The steel core of a testing machine's column needs an outer skin. This part closes its left side, together with the left edges of front and rear. Datum: the column's middle, its front face and the deck, in mm.

- Deck and top plate are 1,435 apart; the cover must go in between them from the side.
- Foot and head plates have edges 78.5 from the middle, with M4 threads 62 and 114 behind the front, at heights 12.5 and 1,425. They are part of a weldment, so allow for scatter.
- In front, a crosshead 90 wide travels up and down. Bellows 150 wide run 5 behind the front face; their edges must be hidden by at least 20.
- A flat back panel, 1.5 thick, completes the depth of 130. Five screws M4 on this side, 67 from the middle and 330 apart, the third at height 717.5, are driven from the rear, where no hand reaches behind.
- Rubber dust and lint; no load but handling.
- 200 a year.

A long cover without load is a job for thin folded sheet: 1.5 mm DC01, laser-cut, with two long folds that also keep it straight.

It is 1,433 mm long, so 1 mm stays free at deck and top plate and it slides in sideways.

The front lip is 28 mm wide. Its edge stands 52 mm from the column's middle, 7 mm clear of the crosshead, and it hides 23 mm of the bellows' edge from dust and lint.

The rear flange is 24 mm wide and set in by the panel's 1.5 mm, so that the panel finishes the 130 mm depth. It has five holes of 5.4 mm for clinch nuts, because nobody can hold a loose nut behind it.

Four holes in the side take the screws into foot and head plates. They are 5 mm for M4, which takes up the scatter of folds and weldment. The side wall lies flat on those plates' edges, so the screws do not dent it.

The model, in build123d:

```python
"""Left cover. z = 0 is its lower end, 1 above the deck; the constants that end in _Z count from the floor."""

from build123d import *

UP = (0, 0, 1)
LEFT = (-1, 0, 0)
RIGHT = (1, 0, 0)
FRONT = (0, -1, 0)
REAR = (0, 1, 0)
SIDES = (-1, 1)
ON_FACE = (Align.CENTER, Align.CENTER, Align.MIN)
COARSE = {4: 5, 5: 6}  # holes that take up the scatter of folds and welds
CLINCH_HOLE = {3: 4.2, 4: 5.4}
SHEET = 1.5
BASE_Z = 55
BASE_H = 210
DECK_T = 10
UNDER_DECK = BASE_Z + BASE_H
DECK_Z = UNDER_DECK + DECK_T
COLUMN_W, COLUMN_D, COLUMN_H, LIP = 160, 130, 1435, 28
SIDE_X = COLUMN_W / 2
INSIDE_X = SIDE_X - SHEET
TOP_Z = DECK_Z + COLUMN_H
COLUMN_FOOT_T = 25
HEAD_T = 20
HEAD_Z = TOP_Z - HEAD_T
COVER_GAP = 1  # to deck and top plate
COVER_Z, COVER_L = DECK_Z + COVER_GAP, COLUMN_H - 2 * COVER_GAP
COVER_SCREW_Y, COVER_SCREW_Z = (62, 114), (DECK_Z + COLUMN_FOOT_T / 2, HEAD_Z + HEAD_T / 2)
BACK_FLANGE, BACK_SCREW_X, BACK_SCREW_PITCH = 24, 67, 330
BACK_SCREW_Z = [DECK_Z + COLUMN_H / 2 + k * BACK_SCREW_PITCH for k in range(-2, 3)]
FINAL_EXIT_Z = 1512
COVER_WINDOW = (32, 16)
WINDOW_Z = FINAL_EXIT_Z - 7
GUIDE_Z = (458, 1679)
GUIDE_SCREW_Y = (37, 48)
CAM_Z = 340
SWITCH_PLATE_SCREWS = [(59, CAM_Z + e * 25) for e in SIDES]
BOX_SCREWS = [(82, z) for z in (315, 355)]
DUCT_Y = 82
DUCT_Z = 420
DUCT_L = 1280
DUCT_SCREW_PITCH = 295
DUCT_SCREWS = [DUCT_L / 2 + k * DUCT_SCREW_PITCH for k in range(-2, 3)]


def facing(point, way):
    """The place at a point, with its z axis along a way."""
    return Plane(origin=point, x_dir=REAR if abs(way[0]) == 1 else RIGHT, z_dir=way).location


def outline(corners, plane=Plane.XY):
    """A sketch through corners (u, v), or (u, v, radius) where they are rounded."""
    with BuildSketch() as sketch:
        with BuildLine():
            Polyline(*[c[:2] for c in corners], close=True)
        make_face()
        for u, v, radius in (c for c in corners if len(c) == 3):
            fillet(sketch.vertices().sort_by_distance((u, v, 0))[0], radius)
    return plane * sketch.sketch


def sheet_face(path, offset, t):
    """The corners of a face of a sheet that lies left of a path; bends have an inside radius of t."""
    ways = [(Vector(b) - Vector(a)).normalized() for a, b in zip(path, path[1:])]
    corners = []
    for point, a, b in zip(path, ways[:1] + ways, ways + ways[-1:]):
        corner = Vector(point) + Vector(-a.Y - b.Y, a.X + b.X) * (offset / (1 + a.dot(b)))
        radius = 2 * t - offset if a.cross(b).Z > 0 else t + offset
        corners.append((corner.X, corner.Y) if a is b else (corner.X, corner.Y, radius))
    return corners


def folded(path, t, plane=Plane.XY):
    """The section of a folded sheet that lies left of a path."""
    return outline(sheet_face(path, 0, t) + sheet_face(path, t, t)[::-1], plane)


def bosses(places, way, d, length, mode=Mode.ADD):
    with Locations(*[facing(p, way) for p in places]):
        Cylinder(d / 2, length, align=ON_FACE, mode=mode)


def holes(places, way, d, depth):
    bosses(places, way, d, depth, Mode.SUBTRACT)


def column_cover(with_limits):
    """The right-hand cover: front lip, side and rear flange."""
    rear = COLUMN_D - SHEET
    with BuildPart() as part:
        extrude(folded([(SIDE_X - LIP, 0), (SIDE_X, 0), (SIDE_X, rear), (SIDE_X - BACK_FLANGE, rear)], SHEET), COVER_L, UP)
        holes([(SIDE_X, y, z - COVER_Z) for y in COVER_SCREW_Y for z in COVER_SCREW_Z], LEFT, COARSE[4], SHEET)
        holes([(BACK_SCREW_X, rear, z - COVER_Z) for z in BACK_SCREW_Z], FRONT, CLINCH_HOLE[4], SHEET)
        if with_limits:
            holes([(SIDE_X, y, z - COVER_Z) for y, z in side_nuts()], LEFT, CLINCH_HOLE[4], SHEET)
            with BuildSketch(Plane.YZ.offset(INSIDE_X)), Locations((DUCT_Y, WINDOW_Z - COVER_Z)):
                SlotOverall(*COVER_WINDOW, rotation=90)  # under the duct
            extrude(amount=SHEET, mode=Mode.SUBTRACT)
    return part.part


def side_nuts():
    """Where the limit guides, switch plate, switch box and duct screw to the right cover."""
    return [(y, z) for z in GUIDE_Z for y in GUIDE_SCREW_Y] + SWITCH_PLATE_SCREWS + BOX_SCREWS + [(DUCT_Y, DUCT_Z + z) for z in DUCT_SCREWS]


plain = column_cover(False)
with BuildPart() as part:
    mirror(plain, Plane.YZ)

result = part.part
```
